The motor's pawl arm drives a ratchet wheel that charges the breaker's closing spring. Its pawl works on the far half of the wheel's width, so it can't lie against the arm. We want the pin that carries it.

The arm is 5 mm thick with a 12 mm hole. From its face on the wheel's side:
- the pawl, 6 mm thick with an 8 mm bore, runs from 8.1 to 14.1 mm and must stay there;
- a torsion spring lies right beside it, on the arm's side: mean diameter 11 mm, wire 0.8 mm, coils 3.5 mm long. It winds tighter as the pawl lifts. Its fixed leg runs parallel to the axis, 5.5 mm off it, and needs an anchor;
- the motor's mounting plate stands at 19.5 mm.

Charging takes 23.5 N m. The pawl's thrust passes about 26 mm from the wheel's axis, so reckon with 900 N on the pin, 15 times a charging, for 10,000 chargings. Annual need: 1,500.

This is a stepped pin that overhangs its arm. A 12.03 mm end is pressed into the 12 mm hole, and a 15 mm collar, 4.5 mm thick, seats on the arm's face against tilting.

Next comes a 9.2 mm neck up to 8 mm from the arm. The spring's coils are 10.2 mm inside, so they have 0.5 mm all round to wind tighter. The neck's end is also the shoulder that keeps the pawl at its distance. A 1 mm hole in the collar, 5.5 mm off the axis, anchors the spring's leg.

The pawl turns on a 7.96 mm journal, and a groove 6 mm across takes a retaining clip. The pin ends at 16.2 mm, 3.3 mm short of the motor's plate.

The neck is the weakest place: 900 N x 6.6 mm over 76 mm³ gives 78 MPa. Strength is therefore ample, and 42CrMo4 is hardened and ground for the pawl's rocking under load. All steps are round, so the pin is turned.

The part in CadQuery (millimetres):

```python
"""Motor pawl pin."""

import cadquery as cq

RUNNING = 0.04
PRESSED = 0.03
E_CLIPS, E_CLIP_PLAY = {5: (4, 9, 0.7), 8: (6, 12, 0.7), 10: (8, 16, 1)}, 0.05  # DIN 6799, by shaft: groove, outside, thick
PAWL_W = 6
PAWL_PIN_D = 8
PAWL_PIN_SEAT = 12
PIN_COLLAR_D = 15
MOTOR_PAWL_OFF = 8
PAWL_SPRING = (11, 0.8, 3.5)
ARM_T = 5

shoulder = MOTOR_PAWL_OFF
collar = shoulder - PAWL_SPRING[2]
journal = PAWL_PIN_D - RUNNING
end = shoulder + PAWL_W + 0.2
groove, _, thick = E_CLIPS[PAWL_PIN_D]
lead = 0.3

pin = (
    cq.Workplane("XY", origin=(0, 0, -ARM_T))
    .circle((PAWL_PIN_SEAT + PRESSED) / 2).extrude(ARM_T)
    .faces(">Z").workplane().circle(PIN_COLLAR_D / 2).extrude(collar)
    .faces(">Z").workplane().circle(9.2 / 2).extrude(shoulder - collar)
    .faces(">Z").workplane().circle(journal / 2).extrude(end - shoulder)
    .faces(">Z").workplane().circle(groove / 2).extrude(thick + E_CLIP_PLAY)
    .faces(">Z").workplane().circle(journal / 2).extrude(2 - thick - E_CLIP_PLAY)
    .faces("<Z or >Z").edges().chamfer(lead)
)

pin = (
    pin.copyWorkplane(cq.Workplane("XY", origin=(0, 0, collar)))
    .pushPoints([(PAWL_SPRING[0] / 2, 0)])
    .hole(1, 1.5)
)

result = pin
```
